- Turns and presses one cap tool in a row of twelve.
- Datum: top face of an 8 mm bearing plate, Z up.
- Bearings, 3 × 7 × 3 mm: one at Z −3 to 0, one at Z 9 to 12. They must not take the upward push.
- Gear: stands on the lower bearing, hub up to Z 7.5, bore 3.04 mm with a flat, 2.54 mm across it. A 2.3 mm clip, 0.6 mm thick, lies above it.
- Thrust washer 4.1 × 8 × 0.5 mm under the plate, whose hole there is 4.3 mm.
- Coil spring, 5.8 mm outside, pushes up at Z −10.
- Sleeve: 4 mm bore, slides 7 mm on the spindle; its bore's floor rises to Z −37. A flat key, 2 × 5 mm, pressed into the spindle, crosses both at Z −32.5.
- Load: 0.18 N m; 134 N upward if one tool takes the whole push.
- 1,200 a year, damp laboratory air.

Everything sits on one axis, so the spindle is turned, 48.5 mm long. Stainless 420 bar, tempered to 500 MPa yield, resists damp and grinds well.

A 6 mm collar under the plate carries the thrust. Between the plate's 4.3 mm hole and the collar's edge, 134 N spreads over 13.8 mm², about 10 MPa on the washer. The 3 mm journal's shoulder stays 0.3 mm below the lower bearing, so the push doesn't reach it. The collar's underside seats the spring.

The journal is ground to fit the lower bearing. Its flat runs to the top, so the gear slips on, and a groove takes the clip with 0.15 mm of end play. Above the groove it is 2.98 mm, to slip into the upper bearing.

The 3.94 mm shank guides the sleeve and ends at Z −36.5, clear of its floor. The key's slot is the weakest section: each half takes about 64 N, bent over 2.5 mm, which gives some 180 MPa.

The part in FreeCAD (millimetres):

```python
"""Spindle."""

import FreeCAD as App
import Part
from FreeCAD import Vector

PRESS = 0.02  # the key is pressed in: its slot is so much under, in width and in length
GEAR_L = 9
HUB_TOP, END_PLAY, GEAR_CLIP = 7.5, 0.15, (2.3, 6, 0.6)  # a spindle's gear slips onto a flat, under a DIN 6799 clip
PLATE_T = 8
COLLAR_Z, THRUST_WASHER, THRUST_BEARING, END_FLOAT = -10, (4.1, 8, 0.5), (4, 9, 4), 0.3  # the washer lays all thrust on the plate, and the 683s float; this spindle has no thrust bearing, whose bore only sets the neck's diameter
SLEEVE_BORE = 4
SPINDLE_BOTTOM = -36.5
SLIDE_PLAY = 0.06
KEY_Z = -32.5
KEY_T = 2
KEY_H = 5


def slot(y, z, length, width, depth):
    """A slot's cutter, upright on the YZ plane and going depth each way along X."""
    r, h = width / 2, (length - width) / 2
    a, b = Vector(-depth, y - r, z - h), Vector(-depth, y + r, z - h)
    c, d = Vector(-depth, y + r, z + h), Vector(-depth, y - r, z + h)
    wire = Part.Wire([
        Part.Arc(a, Vector(-depth, y, z - length / 2), b).toShape(),
        Part.LineSegment(b, c).toShape(),
        Part.Arc(c, Vector(-depth, y, z + length / 2), d).toShape(),
        Part.LineSegment(d, a).toShape(),
    ])
    return Part.Face(wire).extrude(Vector(2 * depth, 0, 0))


def turned(*corners):
    """Revolves a profile of (radius, z) about Z."""
    points = [Vector(x, 0, z) for x, z in corners]
    profile = Part.Face(Part.makePolygon(points + points[:1]))
    return profile.revolve(Vector(0, 0, 0), Vector(0, 0, 1), 360)


BEARINGS = {"608": (8, 22, 7, 12.5), "683": (3, 7, 3, 4.3)}  # bore, outside, width, inner ring
WIDTH_683 = BEARINGS["683"][2]
GEAR_CLIP_Z = HUB_TOP + END_PLAY
D_FLAT = 1
SPINDLE_R, JOURNAL_D, COLLAR_TOP = (THRUST_BEARING[0] - 0.03) / 2, BEARINGS["683"][0], -PLATE_T - THRUST_WASHER[2]  # the journal is ground to h5, a push fit
JOURNAL_BOTTOM, JOURNAL_TOP, SLIP_D = -WIDTH_683 - END_FLOAT, GEAR_L + WIDTH_683, JOURNAL_D - 0.02  # above its clip it slips into its bearing
GEAR_GROOVE, SHANK_R = (GEAR_CLIP_Z - 0.05, GEAR_CLIP_Z + GEAR_CLIP[2]), (SLEEVE_BORE - SLIDE_PLAY) / 2


def journalled(*below):
    """The spindle, from its lower part as (radius, z): the journal has a flat for the gear and a groove for its clip."""
    j, slip, groove, (low, high) = JOURNAL_D / 2, SLIP_D / 2, GEAR_CLIP[0] / 2, GEAR_GROOVE
    body = turned(*below, (SPINDLE_R, JOURNAL_BOTTOM), (j, JOURNAL_BOTTOM), (j, low), (groove, low), (groove, high), (slip, high), (slip, JOURNAL_TOP - 0.5), (slip - 0.3, JOURNAL_TOP), (0, JOURNAL_TOP))
    flat = Part.makeBox(JOURNAL_D - D_FLAT, 2 * JOURNAL_D, JOURNAL_TOP + END_FLOAT, Vector(D_FLAT, -JOURNAL_D, -END_FLOAT))
    return body.cut(flat)


r = SHANK_R
spindle = journalled((0, SPINDLE_BOTTOM), (r - 0.3, SPINDLE_BOTTOM), (r, SPINDLE_BOTTOM + 0.3), (r, COLLAR_Z), (3, COLLAR_Z), (3, COLLAR_TOP), (SPINDLE_R, COLLAR_TOP))
spindle = spindle.cut(slot(0, KEY_Z, KEY_H - PRESS, KEY_T - PRESS, SLEEVE_BORE))

result = spindle.removeSplitter()
Part.show(result)
```
